Each track of a pool robot is driven by a small gear on its gearmotor: 0.6 N m at 160 rpm, 1.2 N m in a jam, under chlorinated water.

Take the shaft's end as zero, outward positive. The shaft is 8 mm, with a flat 3 mm from its axis over the last 14 mm and an M3 thread 14 mm deep in its end. Round it a plain HDPE bush is open from -14.4 to +13.2, with a bore of 14.3 mm at the outer end, tapering inward by 0.6° a side. The gearbox cannot take the tooth force, so use that bush.

The mating ring has 52 internal teeth, module 1.5, 20°, shift +0.3, starting at +14, with its axis 30 mm from yours. The gear must come out through a 25.4 mm hole by undoing one screw. 60,000 a year.

The centre distance fixes the teeth: 52 - 2 × 30/1.5 = 12. So few would be undercut at 20° without a shift of (17 - 12)/17 = 0.29, and the ring's 0.3 just covers that. The tips are then 21.9 mm across and pass the hole.

The tooth force is 0.6/0.009 = 67 N. The ring starts 0.4 mm beyond the teeth's inner end, so 7.6 of their 8 mm carry it: about 24 MPa by Lewis, and 48 in a jam. Acetal bears it, runs wet on HDPE and moulds to shape; the roots have a 0.6 mm radius.

A hub 27.6 mm long and 14.1 across runs in the bush right beside the teeth. Its D-shaped socket is 14 mm deep, close at the floor and wider at the mouth. An M3 screw in a well from the outer end draws that floor onto the shaft.

The model, in FreeCAD:

```python
"""Pinion. Its long hub runs in the HDPE bush and reaches to the motor's shaft; z points outward and is 0 at the hub's inner end, so that the shaft's end lies at z = 14."""

import math
import FreeCAD as App
import Part
from FreeCAD import Vector

DRAFT = 0.6  # degrees, on ribs, bosses and bores
MODULE = 1.5
BACKLASH = 0.15
GEAR_W = 8
TOOTH_ROOT_R = 0.4 * MODULE  # at the roots of the teeth
PINION_TEETH = 12
PINION_SHIFT = 0.3
HUB_TOP_D = 14.1
PINION_SEAT = 132.2
BUSH_FLANGE = 2
PINION_FACE = PINION_SEAT + BUSH_FLANGE + 0.4
NECK_Y = 90
SHAFT_D = 8
SHAFT_FLAT = 3
DRIVE_SHAFT_L = 31
PINION_Y = 107


def tan(degrees):
    return math.tan(math.radians(degrees))


def polar(r, degrees):
    return r * math.cos(math.radians(degrees)), r * math.sin(math.radians(degrees))


def peg(d, start, end, draft=DRAFT):
    """A round boss or hole, d across at start; it narrows by the draft toward end."""
    length = abs(end - start)
    return Part.makeCone(d / 2, d / 2 - length * tan(draft), length, Vector(0, 0, start), Vector(0, 0, end - start))


def gear(teeth, root, tip, z, shift=0.0, thicker=0.0):
    """Involute teeth of 20 degrees with rounded roots, the first on +x."""
    pitch = MODULE * teeth / 2
    base = pitch * math.cos(math.radians(20))

    def involute(a):
        return math.tan(a) - a

    at_pitch = (MODULE * (math.pi / 2 + 2 * shift * tan(20)) + thicker) / (2 * pitch) + involute(math.radians(20))

    def spot(r, side, n):
        half = math.degrees(at_pitch - involute(math.acos(min(base / r, 1))))
        return Vector(*polar(r, 360 * n / teeth + side * half), z)

    radii, edges = (base, (base + tip) / 2, tip), []
    for k in range(teeth):
        edges += [
            Part.LineSegment(spot(root, -1, k), spot(base, -1, k)).toShape(),
            Part.Arc(*[spot(r, -1, k) for r in radii]).toShape(),
            Part.LineSegment(spot(tip, -1, k), spot(tip, 1, k)).toShape(),
            Part.Arc(*[spot(r, 1, k) for r in radii[::-1]]).toShape(),
            Part.LineSegment(spot(base, 1, k), spot(root, 1, k)).toShape(),
            Part.LineSegment(spot(root, 1, k), spot(root, -1, k + 1)).toShape(),
        ]
    solid = Part.Face(Part.Wire(edges)).extrude(Vector(0, 0, GEAR_W))
    roots = [
        e for e in solid.Edges
        if e.BoundBox.ZLength > GEAR_W / 2 and math.hypot(e.CenterOfMass.x, e.CenterOfMass.y) < root + 0.1
    ]
    return solid.makeFillet(TOOTH_ROOT_R, roots)


def d_socket(depth):
    """The seat for the shaft's flatted end, from z = 0: a close fit at its floor, on which the screw draws it, and a lead-in at its mouth."""
    play = 0.02
    flat = SHAFT_FLAT + play
    profile = Part.makePolygon([
        Vector(flat, -9, depth),
        Vector(9, -9, depth),
        Vector(9, -9, -1),
        Vector(flat + (depth + 1) * tan(DRAFT), -9, -1),
        Vector(flat, -9, depth),
    ])
    key = Part.Face(profile).extrude(Vector(0, 18, 0))
    return [peg(SHAFT_D + 2 * play, depth, 0, -DRAFT).cut(key), peg(SHAFT_D + 1.2, 0, 0.6, 45)]


teeth, socket, pitch = PINION_FACE - PINION_Y, NECK_Y + DRIVE_SHAFT_L - PINION_Y, MODULE * PINION_TEETH / 2
pinion = peg(HUB_TOP_D, teeth, 0)
pinion = pinion.fuse(gear(PINION_TEETH, pitch - MODULE * (1.25 - PINION_SHIFT), pitch + MODULE * (1 + PINION_SHIFT), teeth, PINION_SHIFT, -BACKLASH)).removeSplitter()
pinion = pinion.cut([*d_socket(socket), peg(3.3, socket - 1, socket + 5, -DRAFT), peg(8.6, socket + 4, teeth + GEAR_W + 1, -DRAFT)])

result = pinion.removeSplitter()
Part.show(result)
```
